Behind the scanner slot at each end of a driverless vehicle stands an upright wall. Design it; 120 a year. Heights are from the floor, widths from the centre line.
- It hangs under a bay plate whose underside is at 200, and must stay 30 above the floor.
- The slot is open from 75 to 145. Its floor and roof plates are welded to the wall's front.
- At that front face the curved skin lies from ±427.5 (inside) to ±438 (outside). The slot cuts through it there, and the wall must close the slot's ends.
- Corner lamps at height 187 to 193 reach in to ±421.
- Bumper screws at height 49 are reached from behind, in line with ±92 and ±283.
- M4 fixings: tape sensor at ±110, heights 40 and 70, on a bracket that covers the wall's back to ±120 between heights 32 and 86; sensor box at ±55, height 160.
- Leads in 16 mm bushes at (0, 112) and (140, 54).
- Towing eyes, M16, go in through the slot. Allow 2 kN each, and 5 kN upward on the lower edge when the vehicle is jacked.

Towing decides the thickness. A 15 mm plate gives an M16 eye nearly one diameter of thread, without nuts behind the wall. S355 welds readily to the bay plate and takes the jack on its lower edge.

The outline follows the skin. It is 854 mm wide, just inside the skin's inner face. Between heights 76 and 144 a tongue on each side reaches out to ±434, into the cut skin, and closes the slot's end. Its corners slope in two steps, because the slot's are rounded: a square tongue would have to stop 8 mm short of floor and roof to pass them, and would leave gaps up to 8 mm high and wide. A slit of 1 to 2 mm stays round the tongue, so that the skin can be slid on from the front. It is filled with sealant once the frame is coated. The top corners slope from ±427 at 160 to ±387 at 200, which passes the lamps.

The two M16 threads are at ±200 and 110 high, within the open slot. Four 12 mm holes at height 49 let a driver through to the bumper screws. The tape sensor's bracket covers the two at ±92, so the bumper is screwed on before it, and the bracket comes off first when a bumper is changed.

Everything is in one plane, so the wall is laser cut, drilled and tapped flat, then welded in and coated with the frame.

The part in CadQuery (millimetres):

```python
"""End wall, drawn lying flat: x runs across the vehicle from its centre line, y is the height above the floor, and the front face is z = 15."""

import math
import cadquery as cq

BODY_LOW = 30
NOSE_X = 925
NOSE_R = 1150
NOSE_CENTRE = NOSE_X - NOSE_R
SLOT_LOW = 75
SLOT_TOP = 145
SLOT_BACK = 837
BUMPER_LOW = 38
BUMPER_TOP = 60
BUMPER_Z = (BUMPER_LOW + BUMPER_TOP) / 2
RAIL_SCREW_ANGLES, ACCESS_HOLE = (-15, -5, 5, 15), 12
BUSH_HOLE = 16
TAPE_SCREWS = [(x, z) for x in (-110, 110) for z in (40, 70)]
FRAME_T = 15
BAY_Z = 200
WALL_X, WALL_Y = SLOT_BACK - FRAME_T, 427
TOW_Y, TOW_Z = 200, 110  # M16 for DIN 580 eye bolts, which go in through the scanner slot, for towing only
SCANNER_LEAD_Z = 112
BUMPER_LEAD_Y = 140
IO_Z = 160
IO_SCREWS = 110


def polar(d, count, start=0):
    return [(d / 2 * math.cos(a), d / 2 * math.sin(a)) for a in (math.radians(start + 360 * k / count) for k in range(count))]


def around(centres, pattern):
    return [(x + u, y + v) for x, y in centres for u, v in pattern]


TOW_HOLES = [(-TOW_Y, TOW_Z), (TOW_Y, TOW_Z)]
IO_HOLES = polar(IO_SCREWS, 2)
ACCESS_HOLES = [(round((WALL_X + FRAME_T / 2 - NOSE_CENTRE) * math.tan(math.radians(angle))), BUMPER_Z) for angle in RAIL_SCREW_ANGLES]
WALL_LEADS = [(0, SCANNER_LEAD_Z), (BUMPER_LEAD_Y, BUMPER_Z + 5)]

# the tongues follow the scanner slot's rounded ends, and sealant fills the slit round them; the top corners clear the lamps
half = [
    (WALL_Y, BODY_LOW),
    (WALL_Y, SLOT_LOW + 1),
    (WALL_Y + 4, SLOT_LOW + 3),
    (WALL_Y + 7, SLOT_LOW + 8),
    (WALL_Y + 7, SLOT_TOP - 8),
    (WALL_Y + 4, SLOT_TOP - 3),
    (WALL_Y, SLOT_TOP - 1),
    (WALL_Y, SLOT_TOP + 15),
    (WALL_Y - 40, BAY_Z),
]

plate = (
    cq.Workplane("XY")
    .polyline(half + [(-y, z) for y, z in half[::-1]])
    .close()
    .extrude(FRAME_T)
    .faces(">Z")
    .workplane(origin=(0, 0, 0))
    .pushPoints(WALL_LEADS)
    .hole(BUSH_HOLE)
    .pushPoints(ACCESS_HOLES)  # for the driver, to the bumper's screws
    .hole(ACCESS_HOLE)
    .pushPoints(TOW_HOLES)
    .hole(16)  # M16
    .pushPoints(TAPE_SCREWS + around([(0, IO_Z)], IO_HOLES))
    .hole(4)  # M4
)

result = plate
```
